- Floor of two pump chambers in a pool cleaner. It guides water from below into two impellers, and a sealed motor pod hangs from it.
- Datum: the cleaner's centre; z up from the pool floor.
- Impellers: Ø44, axes at (0, ±30), blades from z 102 to 112, 3,100 rpm.
- Above: chamber walls end at z 103 on a 69 x 165 mm rectangle. Four towers, Ø8.4, end at the same height at (±50, ±24) and take 3.5 mm screws.
- Below: pod lid at z 88. Four 3.5 mm screws come up through it at (±50.9, ±50.9), each in a raised socket, 7.5 mm at the foot and 1.5 mm high, that centres the pod. Also on the lid: four bosses, Ø6.4, up to z 93 at (±22, ±44), and a cable plug, Ø10, that rises past this part at (48, 0).
- The pod weighs about 11 N.
- With the shell open, a 12 mm finger must not reach the blades from the side.
- Chlorinated water, no sun. 30,000 a year.

The impellers must run close to a round wall, and the pod that carries them hangs from this same piece, so one moulding sets both. ABS holds its size well and sees no sun here.

- **Plate:** 2.5 mm thick, top at z 103, closing the chambers from below.
- **Shrouds:** bored about 45.9 mm at the blades, which leaves 0.9 mm at their tips, and rising to z 116, past the blades. The lower edge flares to lead the water in. One side of the mould forms each whole bore, so no flash lies where the blades run.
- **Posts:** four reach down to the lid and take the pod's screws. They leave a 12.5 mm high inlet all round.
- **Guard:** twelve fins round each inlet, with gaps of just under 12 mm at their inner ends, stop a 12 mm finger only if it is not pushed. At the finger's mid-height the gap is 11.6 mm, and the fins hang free: about 10 N bends each one aside by the missing 0.2 mm (3 x 2,200 x 1.7 x 0.2 / 6³). With friction of 0.3, a push of some 6 N then brings the finger in under the blades. Before the mould is cut, the fins must grow from 1.7 to 2.4 mm thick. That narrows the gap to 10.9 mm, and each fin, three times as stiff, would have to give 0.5 mm.
- **Centring:** raised sockets, 8.7 mm at the foot, fit round the towers above.

The model, in build123d:

```python
"""Pump duct. The floor of both pump chambers, with a shroud round each impeller and guard fins under it."""

from math import cos, hypot, radians, sin, tan
from build123d import *

WALL = 2.5
ROOT_R = 0.8
PUMP_Y = 30
IMPELLER_D = 44
IMPELLER_Z = 102
CHAMBER_X = 33
CHAMBER_Y = 81
DUCT_Z = 103
DUCT_SCREWS = [(x, y) for x in (-50, 50) for y in (-24, 24)]
POD_WALL = 3
POD_SCREW_R = 72
LID_Z = 85
POD_HANGERS = [(POD_SCREW_R * cos(radians(a)), POD_SCREW_R * sin(radians(a))) for a in range(45, 360, 90)]
LARGE = (2.8, 3.9, 7.4)
CUT = Mode.SUBTRACT


def whole(half):
    """A symmetric outline from its +x half."""
    return [*half, *((-x, y, r) for x, y, r in reversed(half) if x)]


def oblong(w, l, r, at=(0, 0)):
    return [(at[0] + i * w / 2, at[1] + j * l / 2, r) for i, j in ((1, -1), (1, 1), (-1, 1), (-1, -1))]


def outline(corners, z=0, inset=0):
    """The wire through corners (x, y, radius), anticlockwise, moved inward by inset (one value, or one for the side after each corner)."""
    count = len(corners)
    insets = inset if isinstance(inset, list) else [inset] * count
    spots = [Vector(x, y, z) for x, y, _ in corners]
    ways = [(spots[(k + 1) % count] - spots[k]).normalized() for k in range(count)]
    arcs = []
    for k in range(count):
        a, b, da, db = ways[k - 1], ways[k], insets[k - 1], insets[k]
        turn = a.cross(b).Z
        tip = spots[k] + (b * da - a * db) / turn
        if not corners[k][2]:
            arcs.append([tip])
            continue
        r = max(corners[k][2] - min(da, db, key=abs) * (1 if turn > 0 else -1), 0.3)
        run = r * abs(turn) / (1 + a.dot(b))
        arcs.append([tip - a * run, tip + (b - a).normalized() * (hypot(r, run) - r), tip + b * run])
    edges = []
    for arc, following in zip(arcs, arcs[1:] + arcs[:1]):
        edges += [Edge.make_three_point_arc(*arc)] if len(arc) > 1 else []
        edges.append(Edge.make_line(arc[-1], following[0]))
    return Wire(edges)


def pad(corners, z0, z1, draft=1, inset=0):
    """The outline at z0, extruded to z1; it narrows on the way by its draft."""
    return Solid.make_loft([outline(corners, z0, inset), outline(corners, z1, inset + abs(z1 - z0) * tan(radians(draft)))], ruled=True)


def peg(d, z0, z1, draft=0.5, at=(0, 0)):
    """A round boss or hole, d across at z0; it narrows toward z1 by its draft."""
    plane, high = Plane((*at, z0), x_dir=(1, 0, 0), z_dir=(0, 0, z1 - z0)), abs(z1 - z0)
    return Solid.make_cone(d / 2, d / 2 - high * tan(radians(draft)), high, plane) if draft else Solid.make_cylinder(d / 2, high, plane)


def pilot(screw, z0, z1, at=(0, 0)):
    """The cored hole that a screw forms its thread in; its mouth is at z0."""
    return peg(screw[0] + 0.1, z0, z1, 0.5, at)


def turned(*profile):
    """The outline (radius, z) revolved about z."""
    return Solid.revolve(Face(Wire.make_polygon([(r, 0, z) for r, z in profile])), 360, Axis.Z)


def notches(solid, where, room=False, least=50):
    """The solid's inside corners, sharper than `least` degrees, whose middles lie `where`. A room's outside edges are the inside corners of the piece round it."""
    normals = {}
    for face in solid.faces():
        for edge in face.edges():
            if edge.length > 0.01 and where(edge @ 0.5):
                normals.setdefault(edge, []).append(face.normal_at(edge @ 0.5))
    return [edge for edge, (a, *b) in normals.items() if b and a.get_angle(b[0]) > least and (a.cross(b[0]).dot(edge % 0.5) > 0) == room]


def level(*heights):
    return lambda spot: any(abs(spot.Z - z) < 0.01 for z in heights)


PUMPS = [(0, -PUMP_Y), (0, PUMP_Y)]
LID_TOP = LID_Z + POD_WALL

under, bore = DUCT_Z - WALL, IMPELLER_D / 2 + 0.8
edge, wing, end = CHAMBER_X + 3, POD_HANGERS[0][0] + 6, CHAMBER_Y + 2.5
half = [(edge, -end, 8), (edge, -wing, 3), (wing, -wing, 6), (wing, -17, 4), (edge, -17, 3)]
with BuildPart() as duct:
    add(pad(whole([*half, *((x, -y, r) for x, y, r in reversed(half))]), under, DUCT_Z, 1))
    with Locations(*PUMPS):
        add(turned((bore - 1, under + 1), (bore + 2.4, under + 1), (bore + 2.1, IMPELLER_Z + 14), (bore - 1, IMPELLER_Z + 14)))
        with PolarLocations(bore + 4.6, 12, 15):
            add(pad(oblong(5, 1.7, 0.4), under + 0.5, LID_TOP + 0.5, 0.7))
    with Locations(*PUMPS):
        add(turned((0, under - 1), (bore + 1.6, under - 1), (bore + 1.6, under), (bore + 0.2, under + 1.6), (bore, IMPELLER_Z + 15), (0, IMPELLER_Z + 15)), mode=CUT)
    add([peg(LARGE[2] + 0.4, under + 0.5, LID_TOP, 1, at) for at in POD_HANGERS])
    add([pilot(LARGE, LID_TOP - 1, under, at) for at in POD_HANGERS], mode=CUT)
    for at in DUCT_SCREWS:  # sockets that centre it on the dome's towers
        add(peg(11.6, DUCT_Z - 1, DUCT_Z + 2, 1, at))
        add(peg(8.7, DUCT_Z, DUCT_Z + 3, -6, at), mode=CUT)
        add(peg(LARGE[1], under - 1, DUCT_Z + 1, 0, at), mode=CUT)
    fillet(notches(duct.part, lambda spot: level(DUCT_Z)(spot) and abs(spot.X) < CHAMBER_X), WALL / 2)  # the shrouds
    fillet(notches(duct.part, level(under)), ROOT_R)  # fins and posts

result = duct.part
```
